Design the turning output of a robot joint, which carries the next link with 500 N m of peak torque and up to 500 N m of tilt. Taking the front face of the crossed roller bearing's inner ring (90 mm bore) as zero, and counting angles anticlockwise as seen from behind, a torque sensor inside the ring begins 2 mm behind it, with twelve M5 threads on an 82.6 mm circle from 15° and two 5 mm dowels at 0° and 180° that stand out 5 mm; a lip seal for a 102 mm shaft runs 3.5 to 9.5 mm ahead. The link's socket is 136 mm across, from 11 to 28 mm ahead, with sixteen radial M6 screws at 19.4 mm, the first at 0°, and in its floor a 5.1 mm hole, 4 mm deep, for a 5 mm locating pin at 62.6 mm radius and 11.25°; dust must stay out, a bush for a 16 mm hole in a 4 mm wall holds the wires at the centre, and the yearly need is 600.

The part has to clamp a bearing, run under a seal and fill a socket, all on one axis, so it is turned from both ends and then drilled. I use 7075-T6 for its threads: 500 N m of torque at 68 mm radius puts 460 N across each of the sixteen radial screws, and 500 N m of tilt puts up to 920 N on them along the axis. The worst screw so carries 1030 N, which is 51 MPa in its 20.1 mm² section. Hard anodising gives the 102 mm neck a surface that the seal's lip won't wear through. The spigot, the nose, the threads and the reamed holes are masked from it, as a 0.05 mm layer adds about 0.05 mm to a diameter and takes as much from a bore, and the spigot has only 0.04 mm of play in its socket.

A short 90 mm nose centres in the bearing but stays 0.3 mm off the sensor, so the M5 screws clamp the ring. Their heads sink into counterbores from the front. The dowel holes are reamed 0.02 mm over size, so the flange slips on and off. The link's locating pin, 10 mm long, is pressed 7 mm into the spigot's end and stands out 3 mm.

The O-ring lies in a rebate at the spigot's end, 1.9 mm wide. Only the socket's floor squeezes it, so it isn't dragged across the screw holes. The middle is hollowed to a 4 mm web with a 16 mm hole for the wire bush.

The part in CadQuery (millimetres):

```python
"""Large output flange."""

import math
import cadquery as cq

SEAM = 1  # from z = 0 forward to the mouth of the link's socket
SLIP = 0.02
LEAD_IN = 0.4
RIM_AIR = 0.3
PITCH = {5: 0.8, 6: 1}
CLEAR = {5: 5.5, 6: 6.6}
SINK = {5: 9.5, 6: 11}
WEB = 4
DOWEL = 10
RIM_PIN_PLAY = 0.02
GRIP_HOLE = 16
GROOVE_WIDTH = 1.9
GROOVE_DEPTH = 1.15

# z = 0 lies 10 ahead of the front face of the bearing's inner ring, and z runs back toward the sensor.
# Angles run anticlockwise as seen from behind, from the sensor's side.
spigot, spigot_length, pin = 136, 18, 5
roller_bore, roller_z, seal_bore = 90, 10, 102
link_m, link_length, link_count, link_r = 6, 20, 16, 77.6  # a circle of radial screws, with their heads at link_r
link_edge = 1.2
rim_m, rim_length, rim_count, rim_r, rim_start = 5, 30, 12, 41.3, 15
rim_z = roller_z + 2
link_z = -SEAM - link_edge - 1.2 * link_m
pin_r = (spigot - pin) / 2 - GROOVE_WIDTH - 1
pin_angle = 180 / link_count
rim_screw_z = rim_z + 2 * rim_m - 0.5 - rim_length


def polar(r, angle, z=0.0):
    return (r * math.cos(math.radians(angle)), r * math.sin(math.radians(angle)), z)


def half_section(points):
    return cq.Workplane("XZ").polyline(points).close().revolve(360, (0, 0, 0), (0, 1, 0))


def blind_hole(d, depth, pilot, drilled_depth):
    """A blind thread or reamed seat, down from the origin, with the drill's full diameter and point under it."""
    r = pilot / 2
    return half_section([(0, 0), (d / 2, 0), (d / 2, -depth), (r, -depth),
                         (r, -drilled_depth), (0, -drilled_depth - 0.6 * r)])


def chamfered(section):
    """The corners (r, z) of a section; a third number chamfers that corner."""
    points = []
    for before, here, after in zip(section[-1:] + section[:-1], section, section[1:] + section[:1]):
        if len(here) == 2:
            points.append(here)
            continue
        for other in (before, after):
            share = here[2] / math.dist(here[:2], other[:2])
            points.append(tuple(h + (o - h) * share for h, o in zip(here[:2], other)))
    return points


def make_output_flange():
    """Clamps the crossed roller bearing to the torque sensor, and carries the next link on its spigot. It is hard anodised for the seal's lip.
    The O-ring lies in a rebate of the spigot's end, clear of the socket's wall and its screw holes, and is squeezed only by the socket's floor."""
    front, r, rebate = -spigot_length, spigot / 2 - SLIP, spigot / 2 - GROOVE_WIDTH
    room, top = rim_r - SINK[rim_m] / 2 - 1.5, rim_z - RIM_AIR
    section = [(GRIP_HOLE / 2, front, LEAD_IN), (rebate, front, 0.15), (rebate, front + GROOVE_DEPTH), (r, front + GROOVE_DEPTH, LEAD_IN),
               (r, -0.5, LEAD_IN), (seal_bore / 2, -0.5), (seal_bore / 2, roller_z, 0.6),
               (roller_bore / 2, roller_z), (roller_bore / 2, top, LEAD_IN), (room, top, LEAD_IN), (room, front + WEB), (GRIP_HOLE / 2, front + WEB)]
    flange = half_section(chamfered(section))

    # Counterbores down to the screws' seats, and clearance holes under them.
    seat = rim_screw_z
    heads = (cq.Workplane("XY", origin=(0, 0, front))
             .polarArray(rim_r, rim_start, 360, rim_count).circle(SINK[rim_m] / 2).extrude(seat - front))
    shanks = (cq.Workplane("XY", origin=(0, 0, seat))
              .polarArray(rim_r, rim_start, 360, rim_count).circle(CLEAR[rim_m] / 2).extrude(rim_z - seat))
    flange = flange.cut(heads).cut(shanks)

    # Radial threads for the link's screws
    depth = r - link_r + link_length + 1.6
    thread = (blind_hole(link_m, depth, link_m - PITCH[link_m], depth + 2.5 * PITCH[link_m])
              .rotate((0, 0, 0), (0, 1, 0), 90).translate((r, 0, link_z)))
    for k in range(link_count):
        flange = flange.cut(thread.rotate((0, 0, 0), (0, 0, 1), k * 360 / link_count))

    # The link's dowel
    depth = DOWEL - 3
    flange = flange.cut(blind_hole(pin, depth, pin - 0.2, depth + 1)
                        .rotate((0, 0, 0), (1, 0, 0), 180).translate(polar(pin_r, pin_angle, front)))

    # Two dowels carry the torque from the sensor to the output flange.
    depth = DOWEL / 2 + 0.5
    rim_pin = blind_hole(pin + RIM_PIN_PLAY, depth, pin - 0.2, depth + 1)
    for side in (-1, 1):
        flange = flange.cut(rim_pin.translate((side * rim_r, 0, top)))
    return flange


result = make_output_flange()
```
